A circuit board with 48 V on it is screwed against a metal ledge inside a robot's tool head. Solder joints on its back must not touch that metal, so something has to lie between.
- Board: Ø53 mm, 1.6 mm thick.
- Head: round room of Ø56 mm; the ledge is flat from Ø34 outward, with a recess inside that.
- Four M2.5 screws pass through on Ø41 mm, at 22.5°, 112.5°, 202.5° and 292.5°.
- The board's edge must be covered as well.
- It is clamped by the screws, and may take up to 0.7 mm of height.
- Indoor temperatures, some warmth from the board.
- 1,000 a year; it may be replaced with the board.

The job is insulation in a thin flat space. PET film insulates far beyond 48 V at 0.5 mm. At that thickness it is also stiff enough to lie flat over the recess, and a trimmed lead doesn't easily pierce it.

The disc is Ø55. It stands out 1 mm beyond the board all round, so the copper at the edge can't reach the ledge, and it keeps 0.5 mm to the wall of the room. Four holes of Ø3 pass the M2.5 screws and hold the disc in place; it needs no glue and comes away with the board.

One stroke of a simple punch and die cuts outline and holes together. The holes are evenly spaced, so the disc fits in any of four positions and either way up.

The part in OpenSCAD (millimetres):

```openscad
// Tool board foil. It lies on the ledge at z = 0, with the board above it.
//
// The screws' angles are counted as seen from the tool's side; the foil is drawn from the board's side, so they are negative here.

$fn = 96;

TOOL_BOARD_SCREW_R = 20.5;
TOOL_BOARD_ANGLES = [22.5, 112.5, 202.5, 292.5];
TOOL_FOIL = 0.5;  // insulates the board's back from the head
FOIL_R = 27.5;
FOIL_HOLE = 3;

module tool_foil() {
    linear_extrude(TOOL_FOIL)
        difference() {
            circle(FOIL_R);
            for (a = TOOL_BOARD_ANGLES)
                rotate(-a)
                    translate([TOOL_BOARD_SCREW_R, 0])
                        circle(FOIL_HOLE / 2);
        }
}

tool_foil();
```
